In a tube pump, three rollers run between two discs. The rear disc belongs to the rotor; you design the loose front one.

Measure from the rotor's axis. The rotor ends in a 7 mm journal in front of an 11.2 mm shoulder, and your disc sits on that shoulder. The three roller pins are 4 mm, with knurls 0.2 mm larger at their ends, on a radius of 13.9 mm, 120 degrees apart. The rollers are 9 mm across. They must run parallel to the axis, or the tube wanders.

In front, a fixed fork begins 3.5 mm from the shoulder. Around the disc, the pump's track has a radius of 21.7 mm at its narrowest. On one side the fork's leg runs back past the disc's rim, 21.2 mm from the axis.

A roller is pushed toward the axis with up to about 120 N, shared by both discs. The rotor turns at 20 rpm, sometimes wetted by rinse aid. We build 4,000 pumps a year.

Parallel rollers depend on two hole patterns that agree, and two separate mouldings wouldn't agree closely enough. So the disc is moulded in acetal without pin holes, then seated on its own rotor's journal, drilled, and reamed to 4 mm in the same setting as the rotor. The two stay a pair. The disc goes back on in three positions and either way round, and the holes are sure to agree in only one. So before the two come apart, one pin hole is marked with a scratch on the disc's front, and the same one on the rotor's rim. The disc goes back with its scratch in front and in line with the rotor's.

Acetal takes the knurled pins as a press fit and hardly swells in water. At 3 mm thick, the disc leaves 0.5 mm before the fork. Each pin bears on its hole with 60 N over 4 x 3 mm, or 5 MPa, which is low.

The disc is 40 mm across, which leaves 1.2 mm to the fork's leg, 1.7 mm to the track and 4.1 mm of rim outside each pin hole. A short slot lies in that rim, outward of each pin hole. The load points toward the axis, onto the solid side of the hole. The centre hole is 7.1 mm, a close slip fit that locates the disc for reaming.

The model, in CadQuery:

```python
"""Rotor disc."""

from math import cos, radians, sin
import cadquery as cq

RIB_DRAFT = 0.6
TUBE_OD = 9.6
TUBE_R = 17
TRACK_R = TUBE_R + TUBE_OD / 2
ROTOR_D = 40
DISC_T = 3
JOURNAL_D = 7
ROLLER_D = 9
ROLLER_PIN_D = 4
ROLLER_ANGLES = (0, 120, 240)
PINCH = 4.1  # the gap at work, 85% of the tube's two walls; about 1.5 ml a turn, 30 ml/min at 20 rpm
GIVE = 0.7  # by which the tube pushes roller and track apart, through the play and the spring of rotor, fork and cover
ROLLER_R = TRACK_R - PINCH + GIVE - ROLLER_D / 2


def polar(r, angle):
    return r * cos(radians(angle)), r * sin(radians(angle))


PIN_PLACES = [polar(ROLLER_R, a) for a in ROLLER_ANGLES]
reamed = True

disc = (
    cq.Workplane("XY")
    .circle(ROTOR_D / 2)
    .extrude(DISC_T, taper=RIB_DRAFT)
    .faces(">Z")
    .workplane()
    .hole(JOURNAL_D + 0.1)
)
if reamed:  # as a pair with the rotor; a scratch on each then marks the same hole
    disc = disc.pushPoints(PIN_PLACES).hole(ROLLER_PIN_D)
disc = (
    disc.polarArray(ROLLER_R + 4.3, 0, 360, len(ROLLER_ANGLES))
    .slot2D(4.5, 1.4, 90)
    .cutThruAll()
)

result = disc
```
